- The body of a lift-out tank in a round mopping robot. It holds 250 ml, and the user must see the level.
- Datum: u outward from the tank bay's inner side, v backward from its front, z = 0 on its supports.
- Opening it passes through: u = -0.6 to 90.6, v = -0.6 to 74.6. The robot's round wall cuts off the outer rear corner, from (90, 38) to (48, 74), again with 0.6 mm to spare. The opening's corners have radii of 6.6 mm, and of 10.6 mm at both ends of that cut.
- Supports: two ribs at v = 8 to 9.8 and 40 to 41.8, from u = 6 to 80. The chassis floor is at z = -9.5.
- A lid closes it for good at z = 56, and takes about 10 ml of the room.
- Outlet valve: a rubber grommet at (20, 56) for a 6 mm hole in a 1.6 mm wall. It hangs 4.6 mm below and must not be stood on.
- Sets a year: 60,000.

The room is tight, so the tank fills it: 90 x 74 mm with the outer corner cut off, and 56 mm high. Walls of 1.6 mm suit the grommet and leave about 53 cm² x 54 mm = 290 ml, or 280 under the lid.

Clear polycarbonate shows the level and stands a fall into the sink. An open box with drafted sides comes from a simple two-part mould. The inside corners are rounded.

In the robot the floor lies on the two ribs. On a table it would stand on its valve, so three small feet, 5 mm high, reach 0.4 mm below the valve. They stand at (10, 5), (80, 5) and (44, 66): a wide triangle that misses both ribs and ends well above the chassis floor. Polycarbonate cracks from sharp corners in a fall, so their roots have a radius of 0.5 mm. The rounding of the floor's front edge ends at v = 3, and the front feet's roots begin at v = 3.8; with the feet 1 mm further forward, they would run into it.

CAD program (FreeCAD, mm):

```python
"""Water tank, in the robot's coordinates: the brief's u is -40 - x, its v is y - 56, and its z = 0 lies at z = 22 here."""

import math
import FreeCAD as App
import Part
from FreeCAD import Vector

DRAFT = 0.6
BIN_WALL = 1.6
TANK = (-130, -40, 56, 130)
TANK_Z = (22, 78)
TANK_VALVE = (-60, 112)
TANK_HOLE = 6
TANK_FEET = [(-120, 61), (-50, 61), (-84, 122)]  # far enough in for their roots to lie on flat floor
TANK_FOOT = 5
ROOT = 0.5  # radius at the feet's roots


def rect(x0, x1, y0, y1):
    return [(x0, y0), (x1, y0), (x1, y1), (x0, y1)]


def rects(places, width, depth):
    return [rect(x - width / 2, x + width / 2, y - depth / 2, y + depth / 2) for x, y in places]


def poly(corners, z, shrink=0):
    """A counterclockwise polygon at height z, its sides moved in by shrink; a third number rounds that corner."""
    points = [Vector(c[0], c[1], z) for c in corners]
    count = len(points)
    normals = []
    for i in range(count):
        along = points[(i + 1) % count] - points[i]
        normals.append(Vector(along.y, -along.x, 0).normalize())

    arcs, starts, ends = [], [], []
    for i, (x, y, *radius) in enumerate(corners):
        before, after = normals[i - 1], normals[i]
        miter = (before + after) * (1 / (1 + before.dot(after)))
        if radius:
            # The rounding keeps its centre, so that the drafted corner is a cone
            centre = points[i] - miter * radius[0]
            r = radius[0] - shrink
            first, last = centre + before * r, centre + after * r
            middle = centre + (before + after).normalize() * r
            arcs.append(Part.Arc(first, middle, last).toShape())
        else:
            first = last = points[i] - miter * shrink
            arcs.append(None)
        starts.append(first)
        ends.append(last)

    edges = []
    for i in range(count):
        if arcs[i]:
            edges.append(arcs[i])
        edges.append(Part.LineSegment(ends[i], starts[(i + 1) % count]).toShape())
    return Part.Wire(edges)


def drafted(corners, start, end, lean=DRAFT, r=0):
    """A solid from start to end; its sides lean in by the draft, and r rounds the edges at its end."""
    shrink = abs(end - start) * math.tan(math.radians(lean))
    solid = Part.makeLoft([poly(corners, start), poly(corners, end, shrink)], True, True)
    if r:
        solid = solid.makeFillet(r, [e for e in solid.Edges if abs(e.CenterOfMass.z - end) < 0.001])
    return solid


def tank_outline(inset=0):
    x0, x1, y0, y1 = TANK
    return [(x0 + inset, y0 + inset, 6 - inset), (x1 - inset, y0 + inset, 6 - inset), (x1 - inset, y1 - inset, 6 - inset),
            (x0 + 42 + 0.4 * inset, y1 - inset, 10 - inset), (x0 + inset, y1 - 36 - 0.4 * inset, 10 - inset)]


z0, z1 = TANK_Z
tank = drafted(tank_outline(), z1, z0, r=1.5 * BIN_WALL)
tank = tank.cut(drafted(tank_outline(BIN_WALL), z1, z0 + BIN_WALL, r=BIN_WALL / 2))
tank = tank.cut(Part.makeCylinder(TANK_HOLE / 2, BIN_WALL, Vector(*TANK_VALVE, z0)))
tank = tank.multiFuse([drafted(foot, z0, z0 - TANK_FOOT, 1) for foot in rects(TANK_FEET, 10, 1.4)])  # it stands on these, not on its outlet
# The feet's roots are the only short straight edges at the floor's underside
tank = tank.makeFillet(ROOT, [e for e in tank.Edges if isinstance(e.Curve, (Part.Line, Part.LineSegment))
                              and abs(e.CenterOfMass.z - z0) < 0.01 and e.Length < 11])

result = tank
Part.show(result)
```
